We need the gear that turns a robotic mower's steering column by ±90°. Heights are from the ground. The column is 15 mm in diameter with a flat 6.2 mm from its axis, 90° anticlockwise of the pinion, free between a lower bearing at z = 128, whose inner ring is 19.2 mm outside, and an upper bearing at z = 148. A 17-tooth pinion of module 1.5 covers z = 132 to 142, with its axis 40.5 mm away. Peak torque on the column is 5 N m. A fixed wall, 22.8 to 25.9 mm from the axis and up to z = 131, spans 73° to each side of the pinion's direction; the gear must run against it at 93°. It also carries a 6 × 3 mm magnet, 21 mm from the axis opposite the pinion, top face at z = 141. It runs damp and is hardly ever greased, 20,000 a year.

The centre distance fixes 37 teeth: 1.5 × (37 + 17) / 2 = 40.5 mm. At 5 N m the tooth force is 5,000 / 27.75 = 180 N. Over 8 mm of face width that is about 40 MPa at the root, so PA6-GF30 will do with rounded roots, and it runs quietly with little grease. Sharp corners there can nearly double that stress and start cracks, so each has a radius of 0.4 mm, for which the 1.6 mm wide floor of the gaps has room; the peak is then about 1.45 × 40 = 58 MPa, against some 100 MPa that the damp material bears. The rounding ends 0.5 mm below the lowest point that the pinion's teeth touch.

Moulding lets one piece do four jobs. The hub has a D-shaped bore and stands on the lower bearing, slim enough at its foot to touch only the inner ring; 0.5 mm stays free under the upper one. A boss holds the magnet in a 6.1 mm pocket. Below the gear, opposite the pinion, a curved lug 28° long hangs down to z = 127. With the fixed wall ending at 73°, it makes contact after 180 − 73 − 14 = 93°.

Between hub and teeth I thin the body to a 3 mm web, so it cools evenly and the teeth stay round. The teeth are 0.15 mm thinner than nominal, as backlash for shrinkage and swelling.

CAD program (build123d, mm):

```python
"""Steering gear."""

import math
from functools import cache
from build123d import *

def tan(degrees):
    return math.tan(math.radians(degrees))


def polar(r, degrees, at=(0, 0)):
    return at[0] + r * math.cos(math.radians(degrees)), at[1] + r * math.sin(math.radians(degrees))


def oblong(x0, x1, y0, y1, r=0):
    return [(x0, y0, r), (x1, y0, r), (x1, y1, r), (x0, y1, r)]


DRAFT = 1
PIN_DRAFT = 0.55
MODULE = 1.5
GEAR_TEETH = 37
GEAR_Z = 133
GEAR_W = 8
TOOTH_ROOT_R = 0.4  # sharp roots would crack
LOWER_BEARING_Z = 121
UPPER_BEARING_Z = 148
COLUMN_FLAT = 6.2
LUG_HALF = 14
LUG_Z = 127
ZERO_MAGNET_Y = 21


def outline(corners, inset=0, z=0):
    """A closed wire through corners (x, y, radius), moved inward by inset."""
    spots = [Vector(c[0], c[1], z) for c in corners]
    hand = math.copysign(1, sum(a.cross(b).Z for a, b in zip(spots, spots[1:] + spots[:1])))
    bends = []
    for k, spot in enumerate(spots):
        come, go = (spot - spots[k - 1]).normalized(), (spots[(k + 1) % len(spots)] - spot).normalized()
        spot += Vector(0, 0, hand).cross(come + go) * (inset / (1 + come.dot(go)))
        if radius := corners[k][2] if len(corners[k]) > 2 else 0:
            radius = max(radius - inset * math.copysign(1, come.cross(go).Z * hand), 0.3)
            half = math.acos(come.dot(go)) / 2
            leg = radius * math.tan(half)
            bends.append((spot - come * leg, spot + (go - come).normalized() * radius * (1 / math.cos(half) - 1), spot + go * leg))
        else:
            bends.append((spot,))
    edges = []
    for bend, following in zip(bends, bends[1:] + bends[:1]):
        edges += [Edge.make_three_point_arc(*bend)] if len(bend) > 1 else []
        edges.append(Edge.make_line(bend[-1], following[0]))
    return Wire(edges)


def profile(corners, inset=0):
    return Face(outline(corners, inset))


def stack(corners, levels, wall=0, on=Plane.XY):
    """A ruled loft of one outline through levels (height, inset); with wall, the body that lies so far inside its flanks."""
    if wall:
        line = [Vector(z, inset) for z, inset in levels]
        ways = [(b - a).normalized() * math.copysign(1, b.X - a.X) for a, b in zip(line, line[1:])]
        shifts = [Vector(0, 0, 1).cross(a + b) / (1 + a.dot(b)) for a, b in zip(ways, ways[1:])]
        shifts = [Vector(0, 1 / ways[0].X), *shifts, Vector(0, 1 / ways[-1].X)]
        levels = [tuple(spot + shift * wall)[:2] for spot, shift in zip(line, shifts)]
    return Solid.make_loft([on * outline(corners, inset, z) for z, inset in levels], ruled=True)


def prism(corners, z0, z1, draft=DRAFT, inset=0, on=Plane.XY):
    """An outline drawn from z0 to z1, narrowing by draft."""
    if not draft:
        return on * Solid.extrude(Face(outline(corners, inset, z0)), (0, 0, z1 - z0))
    return stack(corners, [(z0, inset), (z1, inset + abs(z1 - z0) * tan(draft))], on=on)


def peg(at, d, z0, z1, draft=DRAFT, on=Plane.XY):
    """A round boss or hole of d at z0, narrowing by draft toward z1."""
    foot, high = Plane((at[0], at[1], z0), x_dir=(1, 0, 0), z_dir=(0, 0, z1 - z0)), abs(z1 - z0)
    return on * (Solid.make_cone(d / 2, d / 2 - high * tan(draft), high, foot) if draft else Solid.make_cylinder(d / 2, high, foot))


def turned(points, at=(0, 0), inset=0):
    """A profile (r, z, corner radius) revolved about an upright axis; what lies beyond the axis is dropped."""
    section = profile(points, inset)
    if min(p[0] for p in points) < 0:
        section = section.cut(profile(oblong(-500, 0, -500, 500))).face()
    return Pos(*at) * Solid.revolve(Plane.XZ * section, 360, Axis.Z)


def arc_wall(r0, r1, start, end, z0, z1):
    """A curved rib about the z axis between two angles, thick at its root z0."""
    lean = abs(z1 - z0) * tan(0.6)
    wedge = [(0, 0), *[polar(2 * r1, a) for a in (start, (start + end) / 2, end)]]
    return turned([(r0, z0), (r1, z0), (r1 - lean, z1), (r0 + lean, z1)]) & prism(wedge, z0, z1, 0.6)


def d_section(d, flat, z0, z1, draft=0):
    """A round with one flat, which looks toward +x."""
    return peg((0, 0), d, z0, z1, draft).cut(prism(oblong(flat, d, -d, d), z0, z1, -draft))


def gear_profile(teeth):
    """Involute teeth of 20 degrees with 0.15 of backlash and rounded roots; one tooth points along +x."""
    pitch = MODULE * teeth / 2
    base, root, tip = pitch * math.cos(math.radians(20)), pitch - 1.25 * MODULE, pitch + MODULE

    def half(r):
        roll = math.acos(min(base / r, 1))
        return math.degrees((math.pi * MODULE / 2 - 0.15) / (2 * pitch) + tan(20) - math.radians(20) - math.tan(roll) + roll)

    start, edges = root + TOOTH_ROOT_R, []
    radii = (start, (start + tip) / 2, tip)
    turn, part = math.degrees(TOOTH_ROOT_R / root), 1 - math.sqrt(0.5)
    bend = ((start, 0), (root + part * TOOTH_ROOT_R, part * turn), (root, turn))  # from the flank to the floor of the gap: radius, angle
    for k in range(teeth):
        a, b = 360 * k / teeth, 360 * (k + 1) / teeth
        rise, fall = [polar(r, a - half(r)) for r in radii], [polar(r, a + half(r)) for r in reversed(radii)]
        into, out = [polar(r, a + half(start) + t) for r, t in bend], [polar(r, b - half(start) - t) for r, t in reversed(bend)]
        edges += [Edge.make_three_point_arc(*rise), Edge.make_line(rise[-1], fall[0]), Edge.make_three_point_arc(*fall),
                  Edge.make_three_point_arc(*into), Edge.make_line(into[-1], out[0]), Edge.make_three_point_arc(*out)]
    return Face(Wire(edges))


@cache
def make_steering_gear():
    """With a tooth toward +x, the pinion's side, the magnet and the stop lug opposite, and the flat toward +y."""
    with BuildPart() as gear:
        with BuildSketch(Plane.XY.offset(GEAR_Z)):
            add(gear_profile(GEAR_TEETH))
        extrude(amount=GEAR_W)
        add([turned([(8, z), (23, z), (23.2, end), (8, end)]) for z, end in ((GEAR_Z + 2.5, GEAR_Z), (GEAR_Z + GEAR_W - 2.5, GEAR_Z + GEAR_W))], mode=Mode.SUBTRACT)
        middle = GEAR_Z + GEAR_W / 2
        add([peg((0, 0), 19.4, middle, LOWER_BEARING_Z + 7), peg((0, 0), 19.4, middle, UPPER_BEARING_Z - 0.5), peg((-ZERO_MAGNET_Y, 0), 9, middle, GEAR_Z + GEAR_W),
             arc_wall(23.3, 25.7, 180 - LUG_HALF, 180 + LUG_HALF, GEAR_Z + 0.5, LUG_Z)])
        add([*[Rot(0, 0, 90) * d_section(COLUMN_DS[2] + 0.03, COLUMN_FLAT + 0.02, middle, z, -PIN_DRAFT) for z in (120, 150)],
             peg((-ZERO_MAGNET_Y, 0), 6.1, GEAR_Z + GEAR_W - 3, 150, 0)], mode=Mode.SUBTRACT)
    return gear.part


COLUMN_DS = (14, 18, 15, 12, 10)  # spigot, collar, lower seat, upper seat, groove

result = make_steering_gear()
```
